Under a fixed swivel housing a tool turns, braked by a disc. This part carries the brake and one end stop. Angles are about the swivel's axis.

- Housing: flat underside, 100 mm across, with four M6 threads on an 80 mm circle at 0, 90, 180 and 270°. A 48 mm spindle passes through.
- Brake: a 76 mm square cylinder centred 108 mm out at −100°. It floats on two guides in bronze bushes of 14 mm, 51 mm to either side of its centre, square to the radius.
- Stop block: under this part, 42 to 62 mm out, with M6 threads 52 mm out at 207 and 223°.
- The disc turns 20.5 mm below this part, with a loose ring 19.6 mm thick between them.
- Brake drag: 1.5 kN along the line of the guides.
- Indoors. 150 a year.

Only 0.9 mm is free above the loose ring, so no screw head may show below. The four housing screws are countersunk from underneath. The stop's screws come from above and lie partly under the housing's rim, so they are countersunk in the top face.

The plate is S355, 8 mm thick, laser-cut as a 128 mm disc with two prongs. The disc covers the stop block out to 62 mm. The prongs pass either side of the brake cylinder with 1 mm of play and carry the bushes in reamed 14 mm holes.

Each prong is 24 mm wide, and the guide sits 39 mm from its root. If one took the whole drag, bending would be 1,500 × 39 = 59 Nm, or 76 MPa. The middle hole is 56 mm and clears the spindle by 4 mm all round. It is zinc-plated.

The part in CadQuery (millimetres):

```python
"""Brake plate."""

import math
import cadquery as cq

SWIVEL_ANGLE = 35
CLEAR = {3: 3.4, 4: 4.5, 5: 5.5, 6: 6.6, 8: 9, 10: 11, 12: 13.5, 16: 17.5}
SWIVEL_DISC = 250
PAD_INSET = 17
BRAKE_W = 76
BODY_L = 122
WING_Y = 51
GUIDE_BUSH_D = 14
SWIVEL_BRAKE_ANGLE = -100
SWIVEL_STOP_R = 52
STOP_ARC = 32
BRAKE_PLATE_T = 8
SWIVEL_NECK = 48
SWIVEL_PCD = 80


def polar(radius, angle):
    return radius * math.cos(math.radians(angle)), radius * math.sin(math.radians(angle))


def circle_of(diameter, count, start=0):
    return [polar(diameter / 2, start + 360 * k / count) for k in range(count)]


def countersinks(body, screw, at, face):
    """Through holes for ISO 10642 screws."""
    return (
        body.faces(face)
        .workplane(origin=(0, 0, 0))
        .pushPoints(at)
        .cskHole(CLEAR[screw], 2 * 1.12 * screw, 90)
    )


def brake_fork(disc_d, angle, thickness):
    """The two prongs of a plate that guide a brake, either side of its cylinder."""
    r = disc_d / 2 - PAD_INSET
    half, gap = BODY_L / 2 + 2, BRAKE_W / 2 + 1
    slot = (
        cq.Workplane("XY")
        .box(40 + gap, 2 * gap, thickness, centered=(False, True, False))
        .edges("<X and |Z")
        .fillet(4)
        .translate((r - gap, 0, 0))
    )
    return (
        cq.Workplane("XY")
        .box(r + 16, 2 * half, thickness, centered=(False, True, False))
        .edges(">X and |Z")
        .fillet(6)
        .cut(slot)
        .faces(">Z")
        .workplane(origin=(0, 0, 0))
        .pushPoints([(r, WING_Y), (r, -WING_Y)])
        .hole(GUIDE_BUSH_D)
        .rotate((0, 0, 0), (0, 0, 1), angle)
    )


def stop_screws(radius, count, middle=0):
    return [polar(radius, middle + STOP_ARC * ((k + 0.5) / count - 0.5)) for k in range(count)]


plate = (
    cq.Workplane("XY")
    .circle((BODY_L + 6) / 2)
    .extrude(BRAKE_PLATE_T)
    .union(brake_fork(SWIVEL_DISC, SWIVEL_BRAKE_ANGLE, BRAKE_PLATE_T))
    .faces(">Z")
    .workplane(origin=(0, 0, 0))
    .hole(SWIVEL_NECK + 8)
)
plate = countersinks(plate, 6, stop_screws(SWIVEL_STOP_R, 2, SWIVEL_ANGLE + 180), ">Z")
plate = countersinks(plate, 6, circle_of(SWIVEL_PCD, 4), "<Z")

result = plate
```
